- Shows a motor's type, voltage, power and speed to fitters and service staff for the life of the printer.
- It goes on a painted steel tube, 54 mm across.
- Datum: the mounting face, and the lead exit at 0°.
- Free area: 20 to 129 mm behind the mounting face, and from −90° to +43.7° round the tube, where a serial-number label begins.
- The text should be readable from one side without turning the motor.
- The surface gets hot, up to about 90 °C, with paper dust, ink mist and an occasional wipe.
- 20,000 a year.

Heat, ink and wiping rule out paper, so this is self-adhesive polyester film, 0.15 mm thick. It is thin enough to lie on the 54 mm curve without its ends lifting.

The label measures 41 mm round the tube and 25.5 mm along it. Round the tube, 41 mm covers 41 / 27 = 1.52 rad, or 87°. Seen from straight above its middle, the ends are turned away by 43.5°, so the whole text can still be read from one side. Centred on the lead exit, it would end only 0.2° short of the serial-number label, which is about 0.1 mm. Labels are laid to about 0.5 mm, so the two could overlap, and the raised edge would peel. The label's middle therefore lies at −2°, 0.9 mm further round the tube, which leaves a gap of about 1 mm.

The corners are rounded by 1 mm, since sharp ones catch and peel first. Die cutting makes that outline in one stroke from a printed roll.

CAD program (CadQuery, mm):

```python
"""Rating label. z runs along the tube's axis toward the mounting face and is 0 at the label's middle, 70 mm behind that face; x points at the label's middle."""

from math import degrees
import cadquery as cq

BODY_D = 54
LABEL_T, LABEL_R = 0.15, 1
RATING_LABEL = (41, 25.5, -2, -70)  # length round the tube, width along it, angle and z of the middle; the angle leaves 1 mm to the serial-number label


def wrapped_label(length, width):
    """A blank film label as it lies on the tube."""
    arc = degrees(length / (BODY_D / 2))
    return (
        cq.Workplane("XZ")
        .moveTo((BODY_D + LABEL_T) / 2, 0)
        .rect(LABEL_T, width)
        .revolve(arc, (0, 0, 0), (0, 1, 0))
        .edges(cq.selectors.LengthNthSelector(0))
        .fillet(LABEL_R)
        .rotate((0, 0, 0), (0, 0, 1), -arc / 2)
    )


result = wrapped_label(*RATING_LABEL[:2])
```
